This is the floor of the engine tub on a tracked mower, 60 a year, joined to side walls whose outer faces are 310 mm from the centre line and to end walls at x -674 and 644 mm (x forward, y left). M8 bolts hold two 35 litre tanks at x 290, 440 and 590, y ±85, and at x 290 and 590, y ±287, where only the underside can be reached; the battery's M8 bolts are at (-24, 198) and (224, 198). A filter at (45, -215) and an accumulator at (160, -215) each have an M16 stud 22 mm long. Drain plugs are 22 mm across flats: the engine's sits above (-360, 0), while the oil tank's at (360, -190) and the fuel tank's at (520, 190) hang 5 mm below the floor, on M16 weld nuts 28 mm across corners that reach down through it. Sixteen hoses cross between x 20 and 195, y ±75, inside a rubber edge trim that takes 2 mm of their opening all round.

The floor is a flat rectangle, 1,318 × 620 mm, laser cut from 8 mm S355. The walls round its edges stiffen it, so it needs no bends. It weighs about 49 kg.

Eight millimetres also gives an M8 thread its full diameter in depth. The battery's bolts and the tanks' inner bolts therefore screw straight into tapped holes from above. At the tanks' outer feet only the underside can be reached, so the floor has plain 9 mm holes there and the bolts come up from below. The 22 mm studs need more thread than the plate offers; their 18.8 mm holes take the pilots of M16 weld nuts.

The hoses pass through one opening, 196 × 170 mm, with 30 mm corner radii that keep cracks from starting. Holes of 50 mm at the drain plugs let the tanks' weld nuts through, a socket in to the engine's plug, and the oil and fuel out.

The part in CadQuery (millimetres):

```python
"""Tub floor."""

import cadquery as cq

RIGHT, LEFT = -1, 1
SIDES = {RIGHT: "right", LEFT: "left"}
CLEAR = {6: 6.6, 8: 9, 10: 11, 12: 13.5, 16: 17.5}
NUT_HOLE = {6: 8, 8: 10.5, 12: 14.8, 16: 18.8}  # for the pilots of weld nuts
TUB_X = (-674, 644)
TUB_Y = 310
FLOOR_T = 8
TANK = (440, 190)
TANK_W = 166
TANK_EARS = [(x, -TANK_W / 2 - 22) for x in (-150, 0, 150)]
TANK_TOES = [(x, TANK_W / 2 + 14) for x, _ in TANK_EARS[::2]]  # beside the tub's wall, bolted from below
BATTERY, STRAP_HOLE = (100, 198), 124
FILTER, ACCUMULATOR = (45, -215), (160, -215)
TANK_DRAIN = (80, 0)
FLOOR_WAY = (10, 206, -85, 85, 30)


def slab(u0, u1, v0, v1, r=0):
    """A block of the floor's thickness, with its upright edges rounded by r."""
    block = cq.Workplane("XY").box(u1 - u0, v1 - v0, FLOOR_T, centered=False).translate((u0, v0, 0))
    return block.edges("|Z").fillet(r) if r else block


def tank_spot(s, at):
    """A point of a tank's plan, on the tub's floor."""
    return TANK[0] + s * at[0], s * (TANK[1] + at[1])


result = (
    slab(*TUB_X, -TUB_Y, TUB_Y)
    .cut(slab(*FLOOR_WAY))
    .faces(">Z")
    .workplane(origin=(0, 0, FLOOR_T))
    .pushPoints([(-360, 0)] + [tank_spot(s, TANK_DRAIN) for s in SIDES])
    .hole(50)  # at the drain plugs
    .pushPoints(
        [tank_spot(s, at) for s in SIDES for at in TANK_EARS]
        + [(BATTERY[0] + s * STRAP_HOLE, BATTERY[1]) for s in SIDES]
    )
    .hole(8)
    .pushPoints([tank_spot(s, at) for s in SIDES for at in TANK_TOES])
    .hole(CLEAR[8])
    .pushPoints([FILTER, ACCUMULATOR])
    .hole(NUT_HOLE[16])
)
```
